One side plate of a robot neck, five a year, holds a joint's output bearing and gear; sizes run outward from its inner face, and forward and down from the joint's axis. The bearing (37 mm outside, 4 wide) starts at 0.5, the gear's ring (40 outside, six M2.5 screws on a 35 circle) sits at 14.7, a flexing cup 27.7 across passes between, and a pulley of 44.6 bore turns round the gear from 9.5 outward. A bar meets the inner face 55 down, with M4 screws 20.5 and 29.5 forward and 3 mm dowels 14 and 36 forward; a motor plate meets the front edge 41.6 forward, with M3 screws 8 and 35 down. The gear reacts with 8 N m, and a column 22.6 thick, pivoted on the axis 39 inside the plate, leans 45° toward it.

The pulley decides the section. Outside the gear the plate may reach 9.5 mm, so it is 9 thick. Inside the pulley a 43 mm boss carries on to 16.7 mm, with 0.8 mm of air all round. It is milled from 6061-T6 aluminium.

The bearing's seat is bored from the inner face. The gear's seat is cut from the outside, with a 2 mm deep pilot of 40 mm that centres the ring. A 29.5 mm throat joins them and leaves the flexing cup 0.9 mm a side.

The 8 N m goes down to the bar. If friction failed, dowels 22 mm apart would each take 8 / 0.022 = 364 N. The M4 heads are sunk.

The leaning column passes the inner top edge. A sharp edge at 21.7 mm radius would leave (39 − 21.7) / √2 − 11.3 = 0.9 mm. A 2.5 mm bevel along the arc makes that 2.7 mm.

The model, in FreeCAD:

```python
"""Gear cheek. The origin lies on the joint's axis, 39 inside the inner face; outward is -X, forward -Y and up +Z.
Heights in the gear drive count outward from the driven link's face, which lies 4 inside the inner face."""

import math
import FreeCAD as App
import Part
from FreeCAD import Vector

NECK_HEIGHT = 77
PITCH = {2: 0.4, 2.5: 0.45, 3: 0.5, 4: 0.7, 5: 0.8, 12: 1}
CLEARANCE = {2: 2.4, 2.5: 2.9, 3: 3.4, 4: 4.5, 5: 5.5}
CAP_HEAD = {2: 3.8, 2.5: 4.5, 3: 5.5, 4: 7, 5: 8.5}
BEVEL_TIP = 0.5  # a bevel runs out in a cone, whose point lies so far outside the edge
LEAD = 0.3  # lead-in chamfer of seats, spigots and shaft ends
TIGHT = 0.01
DOWEL_PLAY = 0.03
DOWEL_SLOT = 0.5
PLATE = 4
BEARINGS = {"6706": (30, 37, 4, 0, 0)}  # bore, outside, width, flange diameter, flange width
SHOULDERS = {"6706": 35}  # bore of the shoulder that an outer ring stands on
BIG_GEAR = dict(od=40, width=5, pcd=35, cup=17.2)  # strain wave set 11
CUP_FLOOR = 1.5
CHEEK_GAP, CHEEK_T = 4, 9
BOSS_D, BOSS_STEP, THROAT_D, SPLINE_PILOT = 43.4, 0.2, 29.5, 2  # gear housing
SPLINE_SEAT = CUP_FLOOR + BIG_GEAR["cup"]
COVER_GRIP = 1.5
NECK_PITCH = 2.5
BELL_TEETH = 68
MOTOR_TEETH = 34
LONG_BELT = 106
HOLDER_FLAT = 15
DRIVEN_X = 35
CHEEK_X = DRIVEN_X + CHEEK_GAP
PITCH_DROP = 26  # the pitch motor lies this many degrees below its axis
FOOT_H = 18
FOOT_TOP = FOOT_H - NECK_HEIGHT
YOKE_Y, YOKE_W, YOKE_T, YOKE_SCREW, YOKE_DOWEL = -25, 30, 8, 4.5, 11
CHEEK_BOTTOM = FOOT_TOP - 2
PITCH_PLATE_TOP = 2
CHEEK_BEVEL = 2.5
UP, LEFT, RIGHT, FRONT = Vector(0, 0, 1), Vector(-1, 0, 0), Vector(1, 0, 0), Vector(0, -1, 0)


def polar(r, degrees):
    return r * math.cos(math.radians(degrees)), r * math.sin(math.radians(degrees))


def ring(pcd, count, x=0, start=0):
    return [Vector(x, *polar(pcd / 2, start + 360 * k / count)) for k in range(count)]


def tangent(point, r, side):
    """Where a line from the point touches a circle about the origin."""
    return polar(r, math.degrees(math.atan2(point[1], point[0]) + side * math.acos(r / math.hypot(*point))))


def holes(body, points, way, profile):
    """Round holes that enter at the points and run against way. The profile gives radii and heights."""
    corners = [Vector(r, 0, z) for r, z in profile]
    tool = Part.Face(Part.makePolygon(corners + corners[:1])).revolve(Vector(0, 0, 0), UP, 360)
    for p in points:
        place = App.Placement(p, App.Rotation(UP, way))
        body = body.cut(tool.transformed(place.toMatrix()))
    return body


def bored(body, points, way, d, depth, lead=0):
    """Holes with a flat floor, or right through."""
    r = d / 2
    wall = [(r + lead, 0), (r, -lead)] if lead else [(r, 0)]
    return holes(body, points, way, [(0, 0), *wall, (r, -depth), (0, -depth)])


def tapped(body, points, way, d, length, grip):
    """The blind threads of a screwed joint. A tap leaves its core hole below them."""
    thread = round(length - grip + 2 * PITCH[d], 1)
    depth = thread + 2 * PITCH[d]
    core = d - PITCH[d]
    return holes(body, points, way, [
        (0, 0), (d / 2, 0), (d / 2, -thread), (core / 2, -thread), (core / 2, -depth), (0, -depth - 0.3 * core)])


def slot_wire(point, width):
    """The outline of a short slot along Y, in the plane through the point across X."""
    a, r = DOWEL_SLOT / 2, width / 2
    p1, p2 = point + Vector(0, -a, -r), point + Vector(0, a, -r)
    p3, p4 = point + Vector(0, a, r), point + Vector(0, -a, r)
    return Part.Wire([
        Part.LineSegment(p1, p2).toShape(),
        Part.Arc(p2, point + Vector(0, a + r, 0), p3).toShape(),
        Part.LineSegment(p3, p4).toShape(),
        Part.Arc(p4, point + Vector(0, -a - r, 0), p1).toShape()])


def slotted(body, point, d, depth):
    """A short slot right through, with a lead-in at the point."""
    slot = Part.Face(slot_wire(point, d)).extrude(LEFT * depth)
    mouth = Part.makeLoft([slot_wire(point, d + 2 * LEAD), slot_wire(point + LEFT * LEAD, d)], True, True)
    return body.cut(slot).cut(mouth)


def bevel(body, r, start, end, size):
    """A 45 degree bevel on part of the inner face's round edge, from one angle to the other."""
    deep = size + BEVEL_TIP
    path_r = r + BEVEL_TIP

    def at(radius, degrees):
        return Vector(-CHEEK_X, *polar(radius, degrees))

    tip = at(path_r, start) + LEFT * deep
    inside, outside = at(path_r - deep, start), at(path_r + deep, start)
    groove = Part.Face(Part.makePolygon([tip, inside, outside, tip]))
    body = body.cut(groove.revolve(Vector(0, 0, 0), RIGHT, end - start))
    for degrees in (start, end):
        p = at(path_r, degrees)
        half = Part.Face(Part.makePolygon([p, at(path_r + deep, degrees), p + LEFT * deep, p]))
        body = body.cut(half.revolve(p, RIGHT, 360))
    return body


def bearing_seat(body, at, way, kind):
    """A bored seat half a millimetre deeper than the bearing; its shoulder carries the outer ring only."""
    deep = BEARINGS[kind][2] + 0.5
    body = bored(body, [at], way, BEARINGS[kind][1] - TIGHT, deep, LEAD)
    return bored(body, [at - way * deep], way, SHOULDERS[kind], 0.5)


def pitch_r(teeth, pitch):
    return teeth * pitch / (2 * math.pi)


def centres(pitch, belt, big, small):
    """The distance between two pulleys that a belt of so many teeth gives."""
    r1, r2, c = pitch_r(big, pitch), pitch_r(small, pitch), belt * pitch / 2
    for _ in range(20):
        a = math.asin((r1 - r2) / c)
        c = (belt * pitch - r1 * (math.pi + 2 * a) - r2 * (math.pi - 2 * a)) / (2 * math.cos(a))
    return c


LONG_C = centres(NECK_PITCH, LONG_BELT, BELL_TEETH, MOTOR_TEETH)
PITCH_PLATE_Y = -polar(LONG_C, -PITCH_DROP)[0] + HOLDER_FLAT + PLATE


def cheek_plate():
    r = BOSS_D / 2
    heel, brow = (YOKE_Y + YOKE_W / 2 + 1, CHEEK_BOTTOM), (PITCH_PLATE_Y, PITCH_PLATE_TOP)
    toe = (PITCH_PLATE_Y, CHEEK_BOTTOM)
    nape = (-math.sqrt(r ** 2 - PITCH_PLATE_TOP ** 2), PITCH_PLATE_TOP)
    p_heel, p_touch, p_top, p_nape, p_brow, p_toe = [
        Vector(-CHEEK_X, *p) for p in (heel, tangent(heel, r, 1), (0, r), nape, brow, toe)]
    outline = Part.Wire([
        Part.LineSegment(p_heel, p_touch).toShape(),
        Part.Arc(p_touch, p_top, p_nape).toShape(),
        Part.LineSegment(p_nape, p_brow).toShape(),
        Part.LineSegment(p_brow, p_toe).toShape(),
        Part.LineSegment(p_toe, p_heel).toShape()])
    plate = Part.Face(outline).extrude(LEFT * CHEEK_T)
    for (y, z), radius in ((heel, 3), (brow, 2), (toe, 2), (nape, 6.5)):
        corner = [e for e in plate.Edges
                  if abs(e.CenterOfMass.y - y) < 0.01 and abs(e.CenterOfMass.z - z) < 0.01]
        plate = plate.makeFillet(radius, corner)
    return plate


def gear_housing(body):
    """On a cheek: the boss with the output bearing's seat on its inner side and the circular spline's on the outer."""
    seat_x = -DRIVEN_X - SPLINE_SEAT
    boss = Part.makeCylinder(BOSS_D / 2 - BOSS_STEP, SPLINE_SEAT + SPLINE_PILOT - CHEEK_GAP - CHEEK_T,
                             Vector(-CHEEK_X - CHEEK_T, 0, 0), LEFT)
    body = body.fuse(boss).removeSplitter()
    body = bored(body, [Vector(seat_x - SPLINE_PILOT, 0, 0)], LEFT, BIG_GEAR["od"], SPLINE_PILOT, LEAD)
    body = bored(body, [Vector(seat_x, 0, 0)], LEFT, THROAT_D, SPLINE_SEAT - CHEEK_GAP)
    body = bearing_seat(body, Vector(-CHEEK_X, 0, 0), RIGHT, "6706")
    return tapped(body, ring(BIG_GEAR["pcd"], 6, seat_x, 30), LEFT, 2.5, 12, BIG_GEAR["width"] + COVER_GRIP)


def make_gear_cheek():
    cheek = bevel(cheek_plate(), BOSS_D / 2, 25, 150, CHEEK_BEVEL)
    cheek = gear_housing(cheek)

    # yoke screws, with counterbored heads
    yoke_z = FOOT_TOP + YOKE_T / 2
    screws = [Vector(-CHEEK_X - CHEEK_T, YOKE_Y + y, yoke_z) for y in (-YOKE_SCREW, YOKE_SCREW)]
    cheek = bored(cheek, screws, LEFT, CLEARANCE[4], CHEEK_T)
    cheek = bored(cheek, screws, LEFT, CAP_HEAD[4] + 0.5, 4.2)

    # The first dowel places the cheek; the second stands in a slot that points at the first, so their spacing needn't agree.
    first, other = [Vector(-CHEEK_X, YOKE_Y + y, yoke_z) for y in (-YOKE_DOWEL, YOKE_DOWEL)]
    cheek = bored(cheek, [first], RIGHT, 3 + DOWEL_PLAY, CHEEK_T, LEAD)
    cheek = slotted(cheek, other, 3 + DOWEL_PLAY, CHEEK_T)

    # pitch plate screws
    points = [Vector(-CHEEK_X - CHEEK_T / 2, PITCH_PLATE_Y, z) for z in (-8, -35)]
    return tapped(cheek, points, FRONT, 3, 10, PLATE)


result = make_gear_cheek()
Part.show(result)
```
